Under a spraying drone's 10 litre tank we need a support that steadies its bottom; the tank itself hangs from the frame above. Take the machine's centre as origin, with x to the right and z = 0 at the top of two 12 mm cross tubes. These run along x at y = ±45. M3 x 16 screws come up through them at x = 48 and 115.

The tank's round sump, 40 mm across, is centred at x = -25, y = 0 and reaches down to z = -3, so it must pass through and be kept from swaying. A foam pad, 100 x 14 mm, lies along the centre line from x = 10 to 110 and presses up on the tank; allow 100 N on it. The pump's screw heads stand on the tubes and reach to x = -53. Keep it light. One per machine, 200 a year.

One flat sheet can bridge the tubes, so the tray is laser-cut from 3 mm 5052-H32, with no bends. It measures 180 x 106 mm and begins at x = -52, 1 mm clear of the pump's screw heads.

The sump stands in a 42.2 mm hole. That leaves 1.1 mm all round for the moulding's scatter and still limits sway.

To save weight, two windows of 108 x 30 mm are cut out between the tubes. The web left between them is 14 mm wide, just enough for the pad. With 100 N spread over the pad's 100 mm, the 108 mm long web sees at most 1.45 N m, or 69 MPa as a simply supported strip, which the sheet bears easily.

The four M3 holes are tapped in the tray itself. The screws need 12 mm for the tube, and the last 4 mm fill the 3 mm of thread, so there are no loose nuts under the tank.

The model, in OpenSCAD:

```openscad
// Tank tray.

$fn = 96;
eps = 0.01;

SIDES = [1, -1];
M3 = 3;
CROSS_Y = 45;
TRAY_T = 3;
TRAY_X = [-52, 128];
TRAY_W = 106;
TRAY_SCREW_X = [48, 115];
TRAY_HOLE = 42.2;
OUTLET_X = -25;
TRAY_SCREWS = [for (x = TRAY_SCREW_X, s = SIDES) [x, s * CROSS_Y]];

module rounded_rectangle(size, r) {
    offset(r = r)
        square([size[0] - 2 * r, size[1] - 2 * r], center = true);
}

module tray_sketch() {
    difference() {
        translate([(TRAY_X[0] + TRAY_X[1]) / 2, 0])
            rounded_rectangle([TRAY_X[1] - TRAY_X[0], TRAY_W], 5);
        translate([OUTLET_X, 0])
            circle(d = TRAY_HOLE);
        for (s = SIDES)
            translate([TRAY_SCREW_X[1] - 55, s * 22])
                rounded_rectangle([108, 30], 6);
    }
}

difference() {
    linear_extrude(height = TRAY_T)
        tray_sketch();
    for (p = TRAY_SCREWS)
        translate([p[0], p[1], -eps])
            cylinder(d = M3, h = TRAY_T + 2 * eps);
}
```
